A round sensor board has to be held over the end of a motor shaft, inside a recess in an aluminium carrier. Heights are from the recess floor.

- Recess: 39.5 mm across at the floor, with a 20 mm hole in its centre. The hole is 2 mm deep; the shaft's bearing and its spring lie behind it.
- Two M2 threads in the floor, 32 mm apart across the centre; the board has 2.2 mm holes in line with them.
- Board: 38 mm across, 1 mm thick, with a 1 mm high chip in the middle of its underside.
- The shaft's magnet ends 3.1 mm above the floor, in a holder 9 mm across that turns at 3,820 rpm. The chip wants about 1 mm of air to it and must be centred on it.
- The board's underside must not touch metal.
- Warm, closed motor; 3,000 a year.

Magnet height, air and chip add up to 3.1 + 1 + 1 = 5.1 mm, so that is how high the board must sit. Two 5 mm posts carry it there, each with a 2.2 mm hole for its screw, so the same two screws clamp board and bracket.

The posts stand on a 1.5 mm base: a 25 mm disc with a 6 mm wide bar across it that reaches both screws. Below it a 19.9 mm ring, 1.5 mm deep, drops into the carrier's hole and centres the bracket. Its 16.9 mm bore leaves the magnet holder about 4 mm a side. The ring does not centre the board: the two screws do, and the 2.2 mm holes let the board shift by 0.1 mm, on top of any error in the threads' place. Check that sum against what the chip allows.

Glass-filled polyamide insulates, stays stiff when warm and moulds all this in one piece. The walls are near 1.5 mm throughout, and base and posts taper by 1 degree away from the seating face, where the mould parts.

The model, in CadQuery:

```python
"""Encoder bracket. Lies on the floor of the carrier's recess at z = 0, centred by its pilot; the board sits on the two posts.

Drawn upside down: the posts run toward -z, to the board at z = -5.1, and the pilot toward +z.
"""

import math
import cadquery as cq

CLEAR = {2: 2.2, 2.5: 2.7, 3: 3.2, 4: 4.5, 5: 5.5}
SHIELD_HOLE_D = 20
BRACKET_H, BRACKET_D, BRACKET_T, BRACKET_PILOT_L, BRACKET_POST_D, BRACKET_SPAN = 5.1, 25, 1.5, 1.5, 5, 32


def polar(radius, angle):
    return radius * math.cos(math.radians(angle)), radius * math.sin(math.radians(angle))


def circle_of(diameter, count, first=0):
    return [polar(diameter / 2, first + 360 * i / count) for i in range(count)]


BRACKET_POSTS = circle_of(BRACKET_SPAN, 2, 90)

pilot = SHIELD_HOLE_D - 0.1
disc = cq.Workplane("XY").circle(BRACKET_D / 2).extrude(-BRACKET_T, taper=1)
arms = (
    cq.Workplane("XY")
    .slot2D(BRACKET_SPAN + BRACKET_POST_D + 1, BRACKET_POST_D + 1, 90)
    .extrude(-BRACKET_T, taper=1)
)
posts = (
    cq.Workplane("XY", origin=(0, 0, -BRACKET_T))
    .pushPoints(BRACKET_POSTS)
    .circle(BRACKET_POST_D / 2)
    .extrude(BRACKET_T - BRACKET_H, taper=1)
)

bracket = (
    disc.union(arms)
    .union(posts)
    .union(cq.Workplane("XY").circle(pilot / 2).extrude(BRACKET_PILOT_L))
    .copyWorkplane(cq.Workplane("XY", origin=(0, 0, BRACKET_PILOT_L)))
    .pushPoints([(0, 0)])
    .hole(pilot - 2 * BRACKET_T)
    .pushPoints(BRACKET_POSTS)
    .hole(CLEAR[2])
)

result = bracket
```
